This is the bone of a robot's forearm. Datum: the elbow axis on the inner face, z outward, x negative toward the hand. A 12 mm elbow spindle runs in two 6901 bearings (12 × 24 × 6); the one at the inner face arrives on the spindle and must slide in. The spindle's 68 mm toothed wheel turns 2 mm inside the inner face. A 36 mm gear motor stands outward at x −42, its face at z 4 and its shaft pointing inward (pilot 22 mm, M3 on a 28 mm circle). A cage round its pinion is screwed on at x −58, y ±16.5. A potentiometer on the spindle's outer end needs M3 threads at y ±17, z 29. A grip motor, 22 mm across and 54 mm long, lies along the arm at z 11 and ends at x −118, where a wrist plate closes the arm. The palm lies on the inner face beyond x −78. Arm and 0.5 kg payload bend the elbow with about 2 N m sideways; its drive peaks at 15 N m. Two a year.

Two motors and a bearing pair must share one stiff piece, so I mill it whole from 6061-T6: a 10 mm shelf, 44 mm wide, with a round boss rising to z 29 at the elbow.

The boss sets the bearings 18 mm apart, centre to centre, so the sideways 2 N m puts about 111 N on each. The outer bearing has a tight seat. The inner one has 0.02 mm of play, so it goes in with the spindle and no press force passes through its balls.

For the elbow motor a 36.4 mm pocket leaves a 4 mm web, which carries its screws and brings the pinion down to the wheel. Toward the wrist the shelf becomes a fork with a 23 mm slot, so that the grip motor sinks into the arm and stands out 12 mm instead of 22 mm. The fork's two bars are 10.5 mm wide and take the M4 threads for palm and wrist plate. Only the wrist threads need a third set-up.

The model, in build123d:

```python
"""Forearm. z is the elbow axis, outward; the wrist lies toward -x."""

import functools
import math
from collections import namedtuple
from build123d import *

PITCH = {2: 0.4, 3: 0.5, 4: 0.7, 5: 0.8, 6: 1, 8: 1.25}
CLEARANCE = {2: 2.4, 3: 3.4, 4: 4.5, 5: 5.5, 6: 6.6}  # ISO 273 medium
LEAD_IN = 0.5
TIGHT = 0.01
SLIDE = 0.02
Bearing = namedtuple("Bearing", "bore outside width ring")  # ring: outside of the inner ring
BEARINGS = {"6902": Bearing(15, 28, 7, 19.2), "6904": Bearing(20, 37, 9, 25.4), "6901": Bearing(12, 24, 6, 15.8), "6802": Bearing(15, 24, 5, 17.9), "708A": Bearing(8, 22, 7, 12.5),
            "6701": Bearing(12, 18, 4, 13.9), "6700": Bearing(10, 15, 4, 11.6)}
JOINT, SPINDLE, ELBOW, THRUST = (BEARINGS[n] for n in ("6902", "6904", "6901", "708A"))
MODULE = 1
WHEEL_TEETH = 66
PINION_TEETH = 18
CENTRES = MODULE * (WHEEL_TEETH + PINION_TEETH) / 2
SHELF_T = 10
MOTOR_WEB = 4
GearMotor = namedtuple("GearMotor", "d gear can encoder brake shaft out flat boss pcd first screw")  # brake: its diameter; first: the angle of a thread
GEAR_MOTORS = {36: GearMotor(36, 39.5, 57, 14, 0, 8, 20, 15, 22, 28, 0, 3), 42: GearMotor(42, 70, 67, 0, 37, 10, 28, 20, 25, 32, 45, 4),
               22: GearMotor(22, 16, 33, 5, 0, 4, 14, 10, 14, 18, 45, 2)}
BOSS_H = 2.5
CAGE_SCREWS = [(-58, 16.5), (-58, -16.5)]
FOREARM_HALF, FOREARM_BOSS, ELBOW_BEARING = 22, 29, 24
WRIST_Z = -118
FORK_TOP = -63
WRIST_SCREW_Y = 17
PALM_SCREWS = [(y, z) for y in (-17, 17) for z in (-84, -98)]
POT_EARS = 17
X = Vector(1, 0, 0)
Z = Vector(0, 0, 1)
UP, DOWN = (Align.CENTER, Align.CENTER, Align.MIN), (Align.CENTER, Align.CENTER, Align.MAX)


def polar(r, angle):
    return Vector(r * math.cos(math.radians(angle)), r * math.sin(math.radians(angle)))


def bolt_circle(pcd, angles):
    return [tuple(polar(pcd / 2, a))[:2] for a in angles]


def square(pcd, first=45):
    """Four places on a bolt circle."""
    return bolt_circle(pcd, range(first, 360, 90))


def around(*circles):
    """The face that a string drawn anticlockwise round circles (x, y, r) encloses; r 0 is a corner, r < 0 a hollow blend."""
    normals = []
    for a, b in zip(circles, circles[1:] + circles[:1]):
        dx, dy = b[0] - a[0], b[1] - a[1]
        normals.append(math.degrees(math.atan2(dy, dx) - math.acos(round((a[2] - b[2]) / math.hypot(dx, dy), 12))))
    edges = []
    for k, (x, y, r) in enumerate(circles):
        before, after, (u, v, s) = normals[k - 1], normals[k], circles[(k + 1) % len(circles)]
        turn = (after - before) % 360 if r > 0 else -((before - after) % 360)
        if r:
            edges.append(Edge.make_three_point_arc(*(Vector(x, y) + polar(r, before + turn * f) for f in (0, 0.5, 1))))
        start, end = Vector(x, y) + polar(r, after), Vector(u, v) + polar(s, after)
        if (end - start).length > 0.001:
            edges.append(Edge.make_line(start, end))
    return Face(Wire(edges))


@functools.cache
def turned(*profile):
    """The solid of a half section (r, z) about z."""
    with BuildPart() as body:
        with BuildSketch(Plane.XZ):
            Polygon(*profile, align=None)
        revolve(axis=Axis.Z)
    return body.part


def slab(face, plane, start, end, mode=Mode.ADD):
    """Extrudes a sketch along the plane's normal from start to end."""
    extrude(plane.offset(start) * face, amount=end - start, dir=plane.z_dir, mode=mode)


def on(way, *points):
    """Places on a face that looks along way."""
    return Locations(*[Plane(p, z_dir=way).location for p in points])


def hole(d, depth):
    Cylinder(d / 2, depth, align=DOWN, mode=Mode.SUBTRACT)


def countersunk(m, depth):
    r, bore = 1.12 * m + 0.1, CLEARANCE[m] / 2  # ISO 10642
    add(turned((0, 0), (r, 0), (bore, bore - r), (bore, -depth), (0, -depth)), mode=Mode.SUBTRACT)


def tapped(m, depth):
    """A blind thread, with the tap drill two pitches deeper."""
    core, end = (m - PITCH[m]) / 2, -depth - 2 * PITCH[m]
    add(turned((0, 0), (m / 2, 0), (m / 2, -depth), (core, -depth), (core, end), (0, end - 0.36 * core)), mode=Mode.SUBTRACT)


def seat(d, depth, lead_in=LEAD_IN):
    """An H7 bore with a lead-in."""
    add(turned((0, 0), (d / 2 + lead_in, 0), (d / 2, -lead_in), (d / 2, -depth), (0, -depth)), mode=Mode.SUBTRACT)


def tight_seat(d, depth, lead_in=LEAD_IN):
    """An M7 bore for a bearing."""
    seat(d - TIGHT, depth, lead_in)


SPUR_MOTOR_SCREWS = [(x - CENTRES, y) for x, y in square(GEAR_MOTORS[36].pcd, GEAR_MOTORS[36].first)[1:]]  # the three that a key reaches past the wheel


def motor_seat(z):
    """The pocket of a 36 mm gear motor, and the threads for its pinion's cage, in a shelf whose underside lies at z."""
    g = GEAR_MOTORS[36]
    with on(Z, (-CENTRES, 0, z + SHELF_T)):
        hole(g.d + 0.4, SHELF_T - MOTOR_WEB)
        hole(g.boss + 0.1, SHELF_T - MOTOR_WEB + BOSS_H + 0.1)
        hole(2 * g.shaft, SHELF_T)
    with on(-Z, *[(*p, z) for p in SPUR_MOTOR_SCREWS]):
        countersunk(g.screw, MOTOR_WEB)
    with on(Z, *[(*p, z + SHELF_T) for p in CAGE_SCREWS]):
        hole(4, SHELF_T)


w, gap = FOREARM_HALF, GEAR_MOTORS[22].d / 2 + 0.5
with BuildPart() as arm:
    slab(around((0, 0, w), (WRIST_Z, w, 0), (WRIST_Z, gap, 0), (FORK_TOP - 4, gap - 4, -4), (FORK_TOP - 4, 4 - gap, -4), (WRIST_Z, -gap, 0), (WRIST_Z, -w, 0)), Plane.XY, 0, SHELF_T)
    Cylinder(w, FOREARM_BOSS, align=UP)
    with on(Z, (0, 0, FOREARM_BOSS)):
        tight_seat(ELBOW.outside, FOREARM_BOSS - ELBOW_BEARING + ELBOW.width)
        hole(ELBOW.outside - 4, FOREARM_BOSS)
    with on(-Z, (0, 0, 0)):
        seat(ELBOW.outside + SLIDE, ELBOW.width)
    motor_seat(0)
    with on(Z, (0, POT_EARS, FOREARM_BOSS), (0, -POT_EARS, FOREARM_BOSS)):
        tapped(3, 7)
    with on(Z, *[(z, y, SHELF_T) for y, z in PALM_SCREWS]):
        hole(4, SHELF_T)
    with on(-X, *[(WRIST_Z, s * WRIST_SCREW_Y, SHELF_T / 2) for s in (-1, 1)]):
        tapped(4, 9.5)

result = arm.part
```
